The left shell of a toy robot's torso and backpack meets the right shell on the middle plane and twists with it about a vertical waist axis (x to the rear, y to the left, heights from the floor). Inside it lie a fixed collar of 29 mm radius from 52.4 to 54 mm, notched at the side to let a 4 mm lug swing 16.5 degrees each way, a yoke's wing of 8 x 2.4 mm at x = 6 from 70.4 mm up, ending at y = 26, and a battery tray from x = 28.5 to 47.4, 65.2 to 91.9 mm high, out to y = 28.7, whose cells leave to the rear. An arm's 8.4 mm journal enters at x = -6.5, 87.7 mm up, the arm's face being at y = 30.7; the head, with an oval hole of 34.3 x 24.3 mm at x = -2, brings 70 N down, a child's twist is 0.34 N m, and 100,000 are made yearly. On the journal's inner end sits a lever, whose 9.8 mm hub reaches out to y = 25; a stop lug stands 3 mm out of the arm's face, 7 to 9.4 mm from the journal's middle. A chest badge, whose face is up to 20.6 mm wide, from 81.2 to 91.4 mm, crosses the middle plane, as does the battery door, which hooks behind this shell's rear edge. A 1.2 mm wing holds the badge behind this shell's front wall, from 88.4 to 90.9 mm up and out to y = 13. A screw from each side holds the head to the neck, 106.4 mm up.

Nearly every opening crosses the middle plane, so I part the shell there and mould it in ABS with 1.6 mm walls. Neck and battery hatch are then open to the seam.

The wing stands 5 mm deep in a close socket, which turns and carries the torso in play. A groove laps the collar by 1.2 mm with 0.3 mm of play above and below. It stops the torso from tipping or lifting, and under a 70 N push it comes to rest on the collar and spares the wing. A 4 mm lug in the collar's notch stops the twist: with its twin on the other side it takes 0.34 N m / 28 mm / 2 = 6 N.

The journal runs in a boss about 5.4 mm long, with a curved window beside it for the arm's stop. The oval neck, 34 x 24 mm, fits the head's hole. Three screws across the seam close the halves.

CAD program (FreeCAD, mm):

```python
"""Torso left. Here y points to the robot's right, so this shell lies at negative y."""

import math
import FreeCAD as App
import Part
from FreeCAD import Vector

WALL, THIN_WALL = 1.6, 1.3
DRAFT, FINE_DRAFT, SHUT_DRAFT = 1.0, 0.6, 2.2  # shells; ribs, bosses and bores; edges along which the mould shuts
PLAY = 0.2
PILOT_D, PILOT_L, CLEAR_D, WELL_D, BOSS_D = 1.85, 7.5, 2.6, 4.8, 5.0
SEAM_SEAT, SPIGOT_D, SPIGOT_H = 2.8, 3.8, 1.0  # where a screw joins two halves: its head's depth, and the spigot round it
TORSO_R, TORSO_TOP_R, TORSO_BOTTOM, TORSO_TOP = 31.1, 29, 50.5, 94.4
PACK_FRONT, PACK_KNEE, PACK_BACK, PACK_BOTTOM, PACK_HEEL, PACK_TOP, PACK_HALF = 16, 36.5, 49.5, 63, 69, 94, 30.5
PACK_GROOVE_X, PACK_GROOVE_Z, PACK_GROOVE_L, PACK_GROOVE_W, PACK_CORNER = 39.8, 80, 19.5, 6.4, 4.2
BADGE_TOP, BADGE_BOTTOM, BADGE_TOP_W, BADGE_BOTTOM_W = 91.4, 81.2, 20.6, 15.4
BADGE_BACK = -22.85
BADGE_WING_Z = 88.4
NECK_X, NECK_A, NECK_B, NECK_TOP, HEAD_SCREW_Z = -2, 17, 12, 109.8, 106.4  # an oval, to which the head is screwed from under each ear
PACK_SCREW = (23.5, 88.3)
WAIST_SCREW, NECK_SCREW = (26.6, 59.6), (-13, 102.8)
COLLAR_R, COLLAR_Z, COLLAR_T, COLLAR_LAP, COLLAR_PLAY = 29, 52.4, 1.6, 1.2, 0.3  # the gearbox's collar keeps the torso from tipping and lifting
WAIST_LUG_W = 4
YOKE_Z = 70.4
YOKE_T = 2.4
WING_X = 6
WING_W = 8
WING_Y = 26
WING_GRIP = 5
CRADLE_R = 5.5
BAY_X = 35.3
BAY_Z = 78.4
BOX_FRONT = BAY_X - CRADLE_R - THIN_WALL
HATCH_TOP_X = 45.1
HATCH_FOOT_X = 35
HATCH_HALF = 27.9
HATCH_TAPER = 14
TONGUE_Z = 80.5
SHOULDER_X, SHOULDER_Z, ARM_Y = -6.5, 87.7, 35.5  # ARM_Y: the seam between arm and cover
ARM_HALF = 4.8
JOURNAL_D = 8.4
SHOULDER_BOSS_D = 12
ARM_LUG_R = (7, 9.4)
ARM_LUG_ANGLE = 335
ARM_LUG_HALF = 22
LEVER_Y = 22.5
LEVER_L = 22.4
LEVER_HUB_D = 9.8
LEVER_HUB_L = 5
RIM_Z = 62
WAIST_SWING = 15


def sin(degrees):
    return math.sin(math.radians(degrees))


def cos(degrees):
    return math.cos(math.radians(degrees))


def tan(degrees):
    return math.tan(math.radians(degrees))


def polar(r, angle):
    return r * cos(angle), r * sin(angle)


def on_xz(shape, x=0, y=0, z=0):
    """Stands a shape up from the XY plane, so that its y points up and its z along -y."""
    shape.Placement = App.Placement(Vector(x, y, z), App.Rotation(Vector(1, 0, 0), 90))
    return shape


def outline(corners, less=0.0):
    """A closed wire in the XY plane, from counterclockwise corners (x, y, radius), moved inward by less."""
    count = len(corners)
    points = [Vector(x, y, 0) for x, y, r in corners]
    ways = [(points[(i + 1) % count] - points[i]).normalize() for i in range(count)]
    bends = []
    for i in range(count):
        before, after, r = ways[i - 1], ways[i], corners[i][2]
        inward = Vector(-before.y - after.y, before.x + after.x, 0) * (1 / (1 + before.dot(after)))
        corner = points[i] + inward * less
        if r:
            r -= less
            trim = r * math.tan(before.getAngle(after) / 2)
            centre = corner + inward * r
            middle = centre + (corner - centre).normalize() * r
            bends.append([corner - before * trim, middle, corner + after * trim])
        else:
            bends.append([corner])
    edges = []
    for i, bend in enumerate(bends):
        if len(bend) == 3:
            edges.append(Part.Arc(*bend).toShape())
        edges.append(Part.makeLine(bend[-1], bends[(i + 1) % count][0]))
    return Part.Wire(edges)


def drafted(corners, length, draft, less=0.0):
    """A block from an outline in the XY plane along z, thinner toward its end."""
    end = outline(corners, less + abs(length) * tan(draft))
    end.translate(Vector(0, 0, length))
    return Part.makeLoft([outline(corners, less), end], True, True)


def pin(at, way, d, length, draft=FINE_DRAFT):
    """A round post or core pin: d across at its root, thinner toward its tip (thicker if draft is negative)."""
    if not draft:
        return Part.makeCylinder(d / 2, length, Vector(*at), Vector(*way))
    return Part.makeCone(d / 2, d / 2 - length * tan(draft), length, Vector(*at), Vector(*way))


def pilot(at, way, length=PILOT_L):
    """The hole in which a tapping screw cuts its thread."""
    return pin(at, way, PILOT_D, length)


def sector(radii, start, end):
    """A piece of a ring, between two angles."""
    inner, outer = ([Vector(*polar(r, angle), 0) for angle in (start, (start + end) / 2, end)] for r in radii)
    return Part.Face(Part.Wire([Part.makeLine(inner[0], outer[0]), Part.Arc(*outer).toShape(), Part.makeLine(outer[2], inner[2]), Part.Arc(*reversed(inner)).toShape()]))


def both_sides(*points):
    """An outline that is symmetric about the x axis, from the points of its upper side."""
    return [*[(x, -y) for x, y in points], *reversed(points)]


def turned(*points):
    """The solid that an outline of (radius, z) sweeps about z."""
    corners = [Vector(r, 0, z) for r, z in points]
    return Part.Face(Part.makePolygon(corners + corners[:1])).revolve(Vector(0, 0, 0), Vector(0, 0, 1), 360)


def slab(x0, x1, z0, z1, root, tip, draft=FINE_DRAFT):
    """A block along -y, drawn from the depth root to the depth tip. It has these sizes at its root, and is thinner toward its tip (thicker if draft is negative)."""
    def corners(depth, less):
        points = [Vector(x0 + less, -depth, z0 + less), Vector(x1 - less, -depth, z0 + less), Vector(x1 - less, -depth, z1 - less), Vector(x0 + less, -depth, z1 - less)]
        return Part.makePolygon(points + points[:1])
    return Part.makeLoft([corners(root, 0), corners(tip, abs(tip - root) * tan(draft))], True, True)


def arm_swing(side, waist):
    """How far the waist lifts the left (-1) or right (1) arm."""
    return math.degrees(math.asin((SHOULDER_X - (SHOULDER_X + side * LEVER_Y * sin(waist)) / cos(waist)) / LEVER_L))


def torso_form(walls=0.0):
    """The left half of torso and backpack, less so many walls; a room reaches past the seam and the waist."""
    wall, past = walls * WALL, 1.0 * bool(walls)
    pack_corners = [(PACK_FRONT, PACK_BOTTOM, 5.5), (PACK_KNEE, PACK_BOTTOM, 4), (PACK_BACK, PACK_HEEL, 4), (PACK_BACK, PACK_TOP, PACK_CORNER), (PACK_FRONT, PACK_TOP, 5.5)]
    pack = on_xz(drafted(pack_corners, PACK_HALF - wall + past, FINE_DRAFT, wall), y=past)
    if wall < 1:
        pack = pack.makeFillet(1.8 - wall, [e for e in pack.Edges if e.CenterOfMass.y < -PACK_HALF + wall + 0.01])
    side = outline([(0, TORSO_BOTTOM - 2, 0), (TORSO_R - wall, TORSO_BOTTOM - 2, 0), (TORSO_R - wall, RIM_Z, 0), (TORSO_TOP_R - wall, TORSO_TOP - wall + 0.3, 3 - wall), (0, TORSO_TOP - wall + 0.3, 0)])
    form = on_xz(Part.Face(side)).revolve(Vector(0, 0, 0), Vector(0, 0, 1), 360)
    form = form.common(slab(-40, 40, TORSO_BOTTOM - 10, TORSO_TOP - wall, -past, 40))
    return form.fuse(pack).removeSplitter()


IN = (0, 1, 0)
OUT = (0, -1, 0)


def well(x, z, floor):
    """The well through which a screw goes into a half, from its floor outward."""
    return pin((x, -floor, z), OUT, WELL_D, 45, -FINE_DRAFT)


def seam_holes(x, z):
    """What a screw across the seam takes out of its boss: socket and clearance."""
    return [pin((x, 0, z), OUT, SPIGOT_D + 0.15, SPIGOT_H + 0.2), pin((x, 0, z), OUT, CLEAR_D, SEAM_SEAT, 0), well(x, z, SEAM_SEAT)]


def neck_oval(more, z0, z1):
    oval = Part.Ellipse(Vector(NECK_X, 0, z0), NECK_A + more, NECK_B + more).toShape()
    return Part.Face(Part.Wire([oval])).extrude(Vector(0, 0, z1 - z0))


def badge_outline(more, x0, x1):
    """The badge's outline, drawn through the chest."""
    # Its top and bottom lean in from the seam, so that the torso's moulds shut on a slope
    top, bottom = BADGE_TOP_W / 2 + more, BADGE_BOTTOM_W / 2 + more
    high, low = BADGE_TOP + more - top * tan(SHUT_DRAFT), BADGE_BOTTOM - more + bottom * tan(SHUT_DRAFT)
    front = outline([(-bottom, low, 1.5 + more), (0, BADGE_BOTTOM - more, 0), (bottom, low, 1.5 + more), (top, high, 0), (0, BADGE_TOP + more, 0), (-top, high, 0)])
    badge = Part.Face(front).extrude(Vector(0, 0, x1 - x0))
    badge.Placement = App.Placement(Vector(x0, 0, 0), App.Rotation(Vector(1, 1, 1), 120))
    return badge


def hatch():
    """The left half of the opening for the battery door."""
    half, knee = HATCH_HALF, PACK_BACK - WALL - 0.5
    opening = on_xz(drafted([(HATCH_FOOT_X, PACK_BOTTOM - 3, 0), (PACK_BACK + 12, PACK_BOTTOM - 3, 0), (PACK_BACK + 12, PACK_TOP + 3, 0), (HATCH_TOP_X, PACK_TOP + 3, 0), (HATCH_TOP_X, BAY_Z, 0), (HATCH_FOOT_X, BAY_Z, 0)], PACK_HALF, SHUT_DRAFT))
    plan = [Vector(x, y, 0) for x, y in both_sides((PACK_FRONT, half - (knee - PACK_FRONT) * tan(HATCH_TAPER)), (knee, half), (PACK_BACK + 12, half))]
    return opening.common(Part.Face(Part.makePolygon(plan + plan[:1])).extrude(Vector(0, 0, PACK_TOP + 5)))


def torso_openings():
    """Badge and battery hatch, both open to the seam."""
    return [badge_outline(0.12, -TORSO_R - 2, BADGE_BACK - 1.85), hatch()]


def below_waist(inner):
    """All under the torso's lower rim, from this radius outward; the rim is a cone, for draft."""
    rim = lambda r: (r, TORSO_BOTTOM + (r - COLLAR_R + COLLAR_LAP) * tan(9))
    return turned((inner, TORSO_BOTTOM - 8), (TORSO_R + 1, TORSO_BOTTOM - 8), rim(TORSO_R + 1), rim(inner))


rib, inner, side = COLLAR_R - COLLAR_LAP, TORSO_R - WALL, PACK_HALF - WALL
boss, web = WELL_D + 2.3, 2.6

hollow = torso_form(1)
room = hollow.fuse(neck_oval(-1.5, TORSO_TOP - 4, NECK_TOP + 1)).removeSplitter()
low, high = COLLAR_Z - COLLAR_PLAY, COLLAR_Z + COLLAR_T + COLLAR_PLAY
room = room.cut([
    turned((rib, TORSO_BOTTOM - 3), (TORSO_R, TORSO_BOTTOM - 3), (TORSO_R, low + 0.05), (inner, low + 0.05), (rib, low - 0.2)),  # the groove for the collar
    turned((rib, high + 0.2), (inner + 0.1, high - 0.08), (inner + 0.1, high + 2), (rib, high + 1.6)),
])
room = room.cut(slab(-WAIST_LUG_W / 2, WAIST_LUG_W / 2, COLLAR_Z - 0.8, COLLAR_Z + COLLAR_T + 0.8, 30, rib + 0.1))  # the waist's stop
room = room.cut(slab(SHOULDER_X - SHOULDER_BOSS_D / 2, SHOULDER_X + SHOULDER_BOSS_D / 2, SHOULDER_Z - SHOULDER_BOSS_D / 2, TORSO_TOP, 30, LEVER_Y + LEVER_HUB_L / 2 + 0.15))  # shoulder bearing
room = room.fuse(slab(SHOULDER_X - 2.2, SHOULDER_X + 2.2, SHOULDER_Z, SHOULDER_Z + LEVER_HUB_D / 2 + 0.25, LEVER_Y + LEVER_HUB_L / 2 + 0.15, NECK_B - 4, -FINE_DRAFT))  # room over the lever's hub


def wing_slab(more, root, draft):
    """The socket for the yoke's wing."""
    return slab(WING_X - WING_W / 2 - more, WING_X + WING_W / 2 + more, YOKE_Z - more, YOKE_Z + YOKE_T + more, root, WING_Y - WING_GRIP, draft)


room = room.cut(wing_slab(THIN_WALL + 0.2, 30, FINE_DRAFT))
room = room.fuse(wing_slab(0.03, WING_Y + 0.1, -FINE_DRAFT))
for x in (WING_X - WING_W / 2, WING_X + 0.7):  # its floor is only a rib
    room = room.fuse(slab(x, x + WING_W / 2 - 0.7, YOKE_Z, YOKE_Z + YOKE_T, WING_Y, 30).common(hollow))
room = room.removeSplitter()
room = room.cut([pin((x, 0, z), OUT, boss, 30, -FINE_DRAFT) for x, z in (PACK_SCREW, WAIST_SCREW, NECK_SCREW)])
room = room.cut([
    slab(PACK_SCREW[0] - web, PACK_SCREW[0] + web, PACK_SCREW[1], TORSO_TOP, 30, 0),
    slab(WAIST_SCREW[0], TORSO_R, WAIST_SCREW[1] - 1.6, WAIST_SCREW[1] + 1.6, 16, 0),
])
room = room.cut(slab(BADGE_BACK, BADGE_BACK + 1.35, BADGE_WING_Z, TORSO_TOP - 1, 19, 8))  # backs the badge
room = room.cut(slab(BOX_FRONT - 1.45, BOX_FRONT - 0.05, BAY_Z - 5.4, BAY_Z + 1.6, side + 0.5, side - 5))  # backs the battery box
# clears the gate's mark on the door's tongue
room = room.fuse(slab(HATCH_TOP_X + 0.4, PACK_BACK - WALL - 0.5, TONGUE_Z - 2.5, TONGUE_Z + 2.5, side - 0.5, side + 0.35))
room = room.cut(pin((NECK_X, -NECK_B, HEAD_SCREW_Z), IN, BOSS_D, 7))

half = torso_form()
half = half.fuse(neck_oval(0, TORSO_TOP - 1, NECK_TOP + 1).common(slab(-30, 30, TORSO_TOP - 5, NECK_TOP, 0, 20, 3)))
half = half.fuse(pin((SHOULDER_X, -26, SHOULDER_Z), OUT, SHOULDER_BOSS_D + 0.2, ARM_Y - ARM_HALF - 26.15, DRAFT)).removeSplitter()
half = half.cut(room).cut(below_waist(rib - 1))
for opening in torso_openings():
    half = half.cut(opening)
half = half.cut([pin((SHOULDER_X, -ARM_Y, SHOULDER_Z), IN, JOURNAL_D + PLAY + 0.17, 12), pilot((NECK_X, -NECK_B - 0.1, HEAD_SCREW_Z), IN)])
# the window for the arm's lug
window = sector((ARM_LUG_R[0] - 0.3, ARM_LUG_R[1] + 0.3), *(ARM_LUG_ANGLE + end * (ARM_LUG_HALF + 1) - arm_swing(-1, -end * WAIST_SWING) for end in (-1, 1)))
half = half.cut(on_xz(window, SHOULDER_X, -ARM_Y, SHOULDER_Z).extrude(Vector(0, 12, 0)))
# the groove in the backpack's side
w, l = PACK_GROOVE_W / 2, PACK_GROOVE_L / 2
groove = drafted([(-w, -l, 2.4), (w, -l, 2.4), (w, l, 2.4), (-w, l, 2.4)], -0.6, 25)
half = half.cut(on_xz(groove, PACK_GROOVE_X, -PACK_HALF, PACK_GROOVE_Z))
for x, z in (PACK_SCREW, WAIST_SCREW, NECK_SCREW):
    for hole in seam_holes(x, z):
        half = half.cut(hole)

result = half.removeSplitter()
Part.show(result)
```
